- Moves the water through a pool cleaner's filter and out of its top.
- Flow: at least 270 L/min against 0.05 bar, at 2,800 rpm, one way, upward. The shaft turns anticlockwise, seen from above.
- Datum: the upper end of the motor's vertical shaft.
- Shaft: 8 mm, with a flat 3 mm off centre over its top 19 mm, and an M4 thread in its end.
- Duct round it: 56.8 mm bore at its narrowest.
- Below, the motor's seal hub ends at −30 mm. Above, a fixed grille begins at +12 mm.
- Torque: 0.34 N m rated, 0.55 N m peak.
- Fine grit and hair get through; it must come off for cleaning.
- Chlorinated water up to 35 °C.
- 4,000 a year.

The duct allows a 55 mm propeller with about 1 mm of gap all round. With a 14.4 mm hub it sweeps 2,213 mm². At 64 mm pitch and 2,800 rpm that is 397 L/min; allowing 23% for slip leaves 305 L/min, which a test must confirm. The water takes 25 W at 0.05 bar, against 100 W at the shaft.

There are three blades, each covering 90 degrees. Seen from above they don't overlap, so a plain two-part mould reaches both faces and needs no slides. Below each blade the mould's steel leans 4 degrees where its halves shut on each other.

The blades are 2.8 mm thick, measured along the axis, in glass-filled nylon for stiffness. The bore has the shaft's flat, which takes the torque. A 3 mm floor above it rests on the shaft's end, and one M4 screw through that floor holds the propeller down. The hub is 21 mm high and stays clear of seal and grille.

The model, in build123d:

```python
"""Propeller. z is up; the upper end of the motor's shaft, the brief's datum, lies at z = 226."""

import math
from build123d import *

DRAFT, PIN_DRAFT, SHUT_DRAFT = 1.0, 0.6, 4  # the last where a mould's halves shut on each other
MOTOR_SHAFT_D, MOTOR_SHAFT_FLAT = 8, 3
PROP_R, PROP_HUB_R, PROP_LOW, PROP_TOP, PROP_PITCH, BLADES, BLADE_SPAN, BLADE_T = 27.5, 7.2, 208, 229, 64, 3, 90, 2.8
PUMP_SHAFT_TOP = PROP_TOP - 3


def tan(angle):
    return math.tan(math.radians(angle))


def turned(*points):
    """The outline (r, z) revolved about z; a third number rounds that corner."""
    with BuildPart() as form:
        with BuildSketch(Plane.XZ) as section:
            Polygon(*[point[:2] for point in points], align=None)
            for r, z, radius in (point for point in points if len(point) > 2):
                fillet(section.vertices().sort_by_distance((r, z))[0], radius)
        revolve(axis=Axis.Z)
    return form.part


def peg(d, z0, z1, draft=PIN_DRAFT):
    """A boss or core pin, d across at z0, that grows by its draft toward z1."""
    return turned((0, z0), (d / 2, z0), (d / 2 + abs(z1 - z0) * tan(draft), z1), (0, z1))


def rod(d, z0, z1):
    return peg(d, z0, z1, 0)


def blade(under, over, first=0, last=BLADE_SPAN, root=PROP_HUB_R - 1, tip=PROP_R):
    """What lies between under and over one blade's screw surface, from one angle to another."""
    with BuildPart() as form:
        for k in range(7):
            angle = first + (last - first) * k / 6
            z = PROP_LOW + 3 + PROP_PITCH * angle / 360
            with BuildSketch(Plane.XZ.rotated((0, 0, -angle))):
                Polygon((root, z + under), (tip, z + under), (tip, z + over), (root, z + over), align=None)
        loft()
    return form.part


def under_blade():
    """What lies under one blade; its sides lean outward from the blade's lower edges, for the mould's halves to shut on."""
    reach = PROP_R + 6
    leading, trailing = [(3 + PROP_PITCH * angle / 360 - BLADE_T / 2) * tan(SHUT_DRAFT) for angle in (0, BLADE_SPAN)]
    with BuildPart() as form:
        with BuildSketch(Plane.XY.offset(PROP_LOW)):
            with Locations((-trailing, leading)):
                Rectangle(reach, reach, align=(Align.MIN, Align.MAX))
        extrude(amount=PROP_TOP - PROP_LOW, taper=SHUT_DRAFT)
        add(blade(PROP_LOW - PROP_TOP - 5, 0, -15, BLADE_SPAN + 15, PROP_HUB_R - 1.5, 1.5 * reach), mode=Mode.INTERSECT)
    return form.part


with BuildPart() as propeller:
    add(peg(2 * PROP_HUB_R - 0.8, PROP_TOP, PROP_LOW, DRAFT))
    with PolarLocations(0, BLADES):
        add(blade(-BLADE_T / 2, BLADE_T / 2))
        add(under_blade() & peg(2 * PROP_HUB_R + 0.3, PROP_LOW, PROP_TOP))  # under a blade the hub's draft runs the other way
    with BuildSketch(Plane.XY.offset(PUMP_SHAFT_TOP)):
        Circle(MOTOR_SHAFT_D / 2 + 0.02)
        split(bisect_by=Plane.XZ.offset(-MOTOR_SHAFT_FLAT - 0.02))
    extrude(amount=PROP_LOW - PUMP_SHAFT_TOP, taper=-PIN_DRAFT, mode=Mode.SUBTRACT)
    add(rod(4.4, PUMP_SHAFT_TOP, PROP_TOP), mode=Mode.SUBTRACT)

result = propeller.part
```
